Seal the joint between two flat aluminium plates, each 400 × 350 mm, that form the vacuum chamber of a carton gripper. Work from the plates' centre.

The lower plate has open channels, 14 mm wide: one along x, and eight along y that cross it at 46 mm pitch, reaching ±138 mm to the centres of their round ends. The upper plate is flat, and its four 12 mm air ports at (±69, ±25) and a vacuum switch at (−69, −110) must connect with the channels. Four M8 threads for the gripper's mounting screws run right through it at (±92, ±45); they let in outside air and must stay shut off from the channels.

Fourteen M6 screws clamp the joint: at x = 0, ±92 and ±186 with y = ±162, and at x = ±186 with y = ±54. A 12 mm sensor passes through at (188, 100). Vacuum is 0.6 bar. The joint is opened now and then for cleaning. Quantity: 150 a year.

A cord seal would need a groove more than a metre long, milled round the channels. A full-face sheet needs none and lies flat again after cleaning, so I choose 1 mm NBR, squeezed to about 0.85 mm by the screws.

The sheet is cut away over all the channels. Ports and switch then open straight into them, and no loose rubber spans a channel where vacuum could pull it in. The channels branch from one trunk and never close a ring, so the gasket stays in one piece.

Screw holes are 7 mm and the sensor's hole 13 mm. The sheet has no holes at the M8 threads, so it covers them. The narrowest sealing strip, between a channel and one of these threads, is 92 − 4 − 76 = 12 mm wide; between the last channel and the sensor it is 188 − 6.5 − 168 = 13.5 mm.

Laser cutting suits 150 a year, because it needs no cutting die.

The model, in build123d:

```python
"""Manifold gasket."""

import math
from typing import NamedTuple
from build123d import *

GRIPPER_W = 400
GRIPPER_D = 350
GASKET_T = 1
CUP_PITCH = 46
CUP_COLUMNS = 8
CUP_ROWS = 7
CUP_X = [(k - (CUP_COLUMNS - 1) / 2) * CUP_PITCH for k in range(CUP_COLUMNS)]
CUP_Y = [(k - (CUP_ROWS - 1) / 2) * CUP_PITCH for k in range(CUP_ROWS)]
CHANNEL_W = 14
LID_BOLTS = [(x, y) for x in (-186, -92, 0, 92, 186) for y in (-162, 162)] + [(x, y) for x in (-186, 186) for y in (-54, 54)]
SENSOR_AT = (188, 100)
G_EIGHTH = 9.73  # G1/8 pipe thread
SLOT_RUN = 1  # a slotted hole is so much longer than wide
PITCH = {3: 0.5, 4: 0.7, 5: 0.8, 6: 1, 8: 1.25, 10: 1.5, 12: 1.75, 16: 2, 20: 2.5, G_EIGHTH: 0.907}
UP = (0, 0, 1)


def polar(length, degrees):
    return length * math.cos(math.radians(degrees)), length * math.sin(math.radians(degrees))


def level(points, z):
    return [(x, y, z) for x, y in points]


class Holes(NamedTuple):
    """Like holes: their mouths, the way out of the metal, diameter and depth. Threads are drawn at the major diameter."""
    at: list
    d: float
    deep: float
    kind: str = "drilled"  # drilled, tapped, reamed, bored (a seat), milled, slotted, or cut by the laser
    out: tuple = UP
    blind: bool = False
    sink: tuple = ()  # counterbore: diameter, depth
    cone: float = 0  # countersink or lead-in: diameter
    pitch: float = 0  # if not coarse

    @property
    def lead(self):
        return self.pitch or PITCH[self.d]

    @property
    def drill_d(self):
        return {"tapped": lambda: round((self.d - self.lead) * 10 + 0.01) / 10, "reamed": lambda: self.d - 0.2}.get(self.kind, lambda: self.d)()

    @property
    def drill_deep(self):
        return self.deep + (3 * self.lead if self.kind == "tapped" else 2 if self.kind == "reamed" else 0) * self.blind

    def places(self, lift=0):
        """Where the screws' heads bear."""
        return [Plane(origin=p, z_dir=self.out).location * Pos(0, 0, lift - (self.sink[1] if self.sink else 0)) for p in self.at]

    def slot(self, width):
        """The outline of a slotted hole, in the plane of its mouth."""
        (x, y, z), = self.at
        with BuildSketch(Plane(origin=(x, y, z), x_dir=(x, y, 0), z_dir=self.out)) as mouth:
            SlotCenterToCenter(SLOT_RUN, width)
        return mouth.sketch

    def cutter(self):
        r, core = self.d / 2, self.drill_d / 2
        mouth = self.sink[0] / 2 if self.sink else r
        side = [(self.cone / 2, 0), (mouth, mouth - self.cone / 2)] if self.cone else [(mouth, 0)]
        if self.sink:
            side += [(mouth, -self.sink[1]), (r, -self.sink[1])]
        side.append((r, -self.deep))
        pointed = self.blind and self.kind in ("drilled", "tapped", "reamed")
        if pointed and core < r:
            side += [(core, -self.deep), (core, -self.drill_deep)]
        tip = -self.drill_deep - core * math.tan(math.radians(20)) * pointed
        return Solid.revolve(Face(Wire.make_polygon([(x, 0, z) for x, z in [(0, 0), *side, (0, tip)]])), 360, Axis.Z)


def drill(*rows):
    """Cuts rows of holes from the part that is being built."""
    for row in rows:
        if row.kind == "slotted":
            extrude(row.slot(row.d), -row.deep, mode=Mode.SUBTRACT)
            extrude(row.slot(row.cone), (row.d - row.cone) / 2, taper=45, mode=Mode.SUBTRACT)
        else:
            with Locations(*[Plane(origin=p, z_dir=row.out).location for p in row.at]):
                add(row.cutter(), mode=Mode.SUBTRACT)


def outline(*points):
    """A face through corners (x, y) or (x, y, radius), anticlockwise."""
    with BuildSketch() as sketch:
        Polygon(*[p[:2] for p in points], align=None)
        for x, y, radius in [p for p in points if len(p) == 3]:
            fillet(sketch.vertices().sort_by_distance((x, y, 0))[0], radius)
    return sketch.sketch


def window(x, y, width, height, radius):
    return outline(*[(x + a * width / 2, y + b * height / 2, radius) for a, b in ((-1, -1), (1, -1), (1, 1), (-1, 1))])


def gripper_outline():
    return window(0, 0, GRIPPER_W, GRIPPER_D, 4)


def channels():
    """A trunk along x and a branch over each column of cups."""
    with BuildSketch() as sketch:
        SlotCenterToCenter(CUP_X[-1] - CUP_X[0], CHANNEL_W)
        with Locations(*[(x, 0) for x in CUP_X]):
            SlotCenterToCenter(CUP_Y[-1] - CUP_Y[0], CHANNEL_W, rotation=90)
    return sketch.sketch


def side(y, z, angle=0, x=0):
    """A plane square to x: its z runs along x, its x at angle above y."""
    return Plane(origin=(x, y, z), x_dir=(0, *polar(1, angle)), z_dir=(1, 0, 0)).location


def lift(z):
    return Pos(0, 0, z)


face = gripper_outline()
thickness = GASKET_T
windows = [channels()]
holes = [Holes(level(LID_BOLTS, GASKET_T), 7, GASKET_T, "cut"), Holes([(*SENSOR_AT, GASKET_T)], 13, GASKET_T, "cut")]
edge = 0

with BuildPart() as piece:
    extrude(face, thickness, dir=UP)
    for opening in windows:
        extrude(opening, thickness, dir=UP, mode=Mode.SUBTRACT)
    if edge:
        chamfer(piece.faces().filter_by(Plane.XY).edges(), edge)
    drill(*holes)

result = piece.part
```
